Please design the upright member that closes the front of a low vehicle's welded frame. It stands across the frame on a 4 mm steel base plate, between two lengthwise webs whose inner faces are 640 mm apart. The top covers lie 240 mm above the base plate.

At its middle, low down, a pivot pad 152 wide and 12 thick butts against its rear face. In an emergency stop the pad puts 3.6 kN on it, upward, and it must take that to the two webs. Cable bundles and a fitter's hand have to pass through on both sides of the middle. It works indoors and dry. We need 200 a year.

This is a beam 640 long with a force in its middle, and it needs large openings. I make it from 4 mm S355, laser-cut, 240 high, so that it also supports the covers.

Two windows of 260 × 152 leave a 50 mm post over the pad, 46 below and 42 above. The upper strip is the weak place. Each side carries 1.8 kN, half of it in each strip. Bending over half a window gives 900 × 130 / (4 × 42² / 6) = 100 MPa. The beam's overall bending adds about 9, against a yield of 355. Corners of R20 keep the stress down there and let edge trim follow the cut.

Two tabs, 40 wide and 115 each side of the middle, set the web in slots in the base plate for welding. They reach down 3.5, so they end inside the 4 mm plate and nothing stands out below.

The part in build123d (millimetres):

```python
"""Nose web, drawn flat: y is its height, and the base plate's top is at y = 30."""

from build123d import *

ROOF = 270
PLATE = 4
FLOOR = 30  # top of the base plate
WEB_X = 322
TAB = 40
NOSE_TABS = (-115, 115)
WINDOW_R = 20
CROSS_WINDOW, CROSS_WINDOW_X, CROSS_WINDOW_Z = 260, 155, (76, 228)
SIDES = (1, -1)
CUT = Mode.SUBTRACT


def span_box(x, y, radius=0):
    """A rectangle from x[0] to x[1] and from y[0] to y[1]."""
    with BuildSketch() as box:
        with Locations((sum(x) / 2, sum(y) / 2)):
            Rectangle(abs(x[1] - x[0]), abs(y[1] - y[0]))
        if radius:
            fillet(box.vertices(), radius)
    return box.sketch


INNER_X = WEB_X - PLATE / 2


def tabs(places):
    with BuildSketch() as row:
        with Locations(*[(u, FLOOR) for u in places]):
            Rectangle(TAB, 2 * (PLATE - 0.5))
    return row.sketch


def window(width, heights, at=0, grow=0):
    return span_box((at - width / 2 - grow, at + width / 2 + grow), (heights[0] - grow, heights[1] + grow), WINDOW_R + grow)


with BuildPart() as web:
    with BuildSketch():
        add(span_box((-INNER_X, INNER_X), (FLOOR, ROOF)))
        add(tabs(NOSE_TABS))
        for s in SIDES:
            add(window(CROSS_WINDOW, CROSS_WINDOW_Z, s * CROSS_WINDOW_X), mode=CUT)
    extrude(amount=PLATE)

result = web.part
```
